- Closes the belt housing at the back of a robot's elbow, right in front of the wire feeder.
- Datum: the elbow's rear face and the forearm axis; y is to the left.
- Elbow face: its outline wraps a circle of radius 70.5 on the axis and one of radius 48 at y 104. Seven M4 threads: at radius 64, at 80, 150, 210 and 280 degrees; and at radius 41.5 round the second centre, at −78, 0 and 78. A gasket fills 0.8 mm.
- Inside: a pulley hub stands out 8 mm, and four leads turn back about 25 mm behind the face.
- Torch cable, 24 thick, leaves on the axis and turns in a grommet made for a 48 mm hole in a 4 mm wall.
- Gas hose and feeder cable leave at radius 44, at 155 and 205 degrees, through grommets for 14 mm holes.
- IP56, hot spatter.
- 1,000 a year.

Hot spatter and a feeder close behind call for metal, and the leads that turn back inside call for a deep shell. I cast it in A356, in sand, with 2 degrees of draft so that it leaves the mould, and mill flat only the rim that presses the gasket. The screws' flutes, 24 mm deep, and the walls behind them have the same 2 degrees. Half a degree would free them by only 0.2 mm over that depth, which is too little to draw cleanly from sand.

The shell stands 32 mm off the elbow's face with a 4 mm wall. That leaves 28 mm inside for leads that need about 25. The wall also suits the three grommets, whose holes, one of 48 and two of 14, are machined through the flat back.

The seven screws clamp feet 7.2 mm thick at the rim. Each head lies in a flute sunk into the edge, 4.2 mm in radius at its foot and 5 at its mouth, and the wall behind it thins to about 3.3 mm. The screws can then be short, M4 by 16, and a driver reaches them straight from behind. The outer edge is rounded to 12 mm, so that cables slide off it.

The model, in CadQuery:

```python
"""Elbow rear cover.

x points forward, y to the left and z up. The elbow's rear face lies at x = 14, and the forearm axis at y = 0, z = 200.
Angles run from y toward z.
"""

import math
import cadquery as cq

ELBOW_RISE = 200  # from the origin up to the forearm axis
STOCK = 2.5  # on the machined faces of castings
FLUTE = 4.2  # radius, round the head of a cover's screw
GASKET_GAP = 0.8
CLEARANCE = {3: 3.4, 4: 4.5, 5: 5.5, 6: 6.6, 8: 9.0, 10: 11.0}


def polar(r, angle, at=(0, 0)):
    return at[0] + r * math.cos(math.radians(angle)), at[1] + r * math.sin(math.radians(angle))


def wrap(circles, level, inset=0):
    """An outline at x = level that wraps two circles (y, z, radius)."""
    (a0, b0, r0), (a1, b1, r1) = circles
    way = math.degrees(math.atan2(b1 - b0, a1 - a0))
    lean = math.degrees(math.acos((r0 - r1) / math.hypot(a1 - a0, b1 - b0)))
    r0, r1 = r0 - inset, r1 - inset
    return (
        cq.Workplane("YZ", origin=(level, 0, 0))
        .moveTo(*polar(r0, way + lean, (a0, b0)))
        .threePointArc(polar(r0, way + 180, (a0, b0)), polar(r0, way - lean, (a0, b0)))
        .lineTo(*polar(r1, way - lean, (a1, b1)))
        .threePointArc(polar(r1, way, (a1, b1)), polar(r1, way + lean, (a1, b1)))
        .close()
        .val()
    )


def pad(circles, a, b, taper, inset=0):
    """An outline extruded from level a to level b, with draft."""
    draft = abs(b - a) * math.tan(math.radians(taper))
    return cq.Workplane(obj=cq.Solid.makeLoft([wrap(circles, a, inset), wrap(circles, b, inset + draft)], True))


BARREL_D = 140
BARREL_X = (14, 180)
LINE = (0, ELBOW_RISE)  # the forearm axis
J4_MOTOR_AT = (104, ELBOW_RISE)
BELT_CASE = ((*LINE, BARREL_D / 2 + 0.5), (*J4_MOTOR_AT, 48))
LID_GRIP = 8
WALL = 4
EDGE = 12
SEAM = BARREL_X[0] - GASKET_GAP
REAR_TOP = -18
SCREW_LEVEL = BARREL_X[0] - LID_GRIP

# each screw, and the nearest point on the edge of the case
LEAN = math.degrees(math.acos((BELT_CASE[0][2] - BELT_CASE[1][2]) / J4_MOTOR_AT[0]))  # of the normals to the straight sides
REAR_SCREWS = [(polar(64, a, LINE), polar(BELT_CASE[0][2], a, LINE)) for a in (80, 150, 210, 280)]
for a, normal in ((-78, -LEAN), (0, 0), (78, LEAN)):
    p = polar(41.5, a, J4_MOTOR_AT)
    gap = BELT_CASE[1][2] - 41.5 * math.cos(math.radians(a - normal))
    REAR_SCREWS.append((p, polar(gap, normal, p)))

# a cast cover with stock on its rim, and a flute in its edge for each screw
cover = pad(BELT_CASE, SEAM + STOCK, REAR_TOP, 2).faces("<X").edges().fillet(EDGE)
room = pad(BELT_CASE, SEAM + STOCK, REAR_TOP + WALL, 2, inset=WALL).faces("<X").edges().fillet(EDGE - WALL)
for p, e in REAR_SCREWS:
    room = room.cut(pad(((*p, FLUTE + 3), (*e, FLUTE + 3)), SEAM + 4, REAR_TOP, -2))
cover = cover.cut(room)
for p, e in REAR_SCREWS:
    cover = cover.cut(pad(((*p, FLUTE), (*e, FLUTE + 0.5)), SCREW_LEVEL, REAR_TOP - 1, -2))

# machining
rim_stock = cq.Workplane("XY").box(30 - SEAM, 300, 200, centered=False).translate((SEAM, -100, 100))
torch_way = cq.Workplane("YZ", origin=(REAR_TOP, 0, 0)).pushPoints([LINE]).circle(48 / 2).extrude(WALL)
feeder_ways = (  # gas and the feeder's cable
    cq.Workplane("YZ", origin=(REAR_TOP, 0, 0))
    .pushPoints([polar(44, a, LINE) for a in (155, 205)])
    .circle(14 / 2)
    .extrude(WALL)
)
screw_holes = (
    cq.Workplane("YZ", origin=(SCREW_LEVEL, 0, 0))
    .pushPoints([p for p, e in REAR_SCREWS])
    .circle(CLEARANCE[4] / 2)
    .extrude(LID_GRIP)
)

result = cover.cut(rim_stock).cut(torch_way).cut(feeder_ways).cut(screw_holes)
```
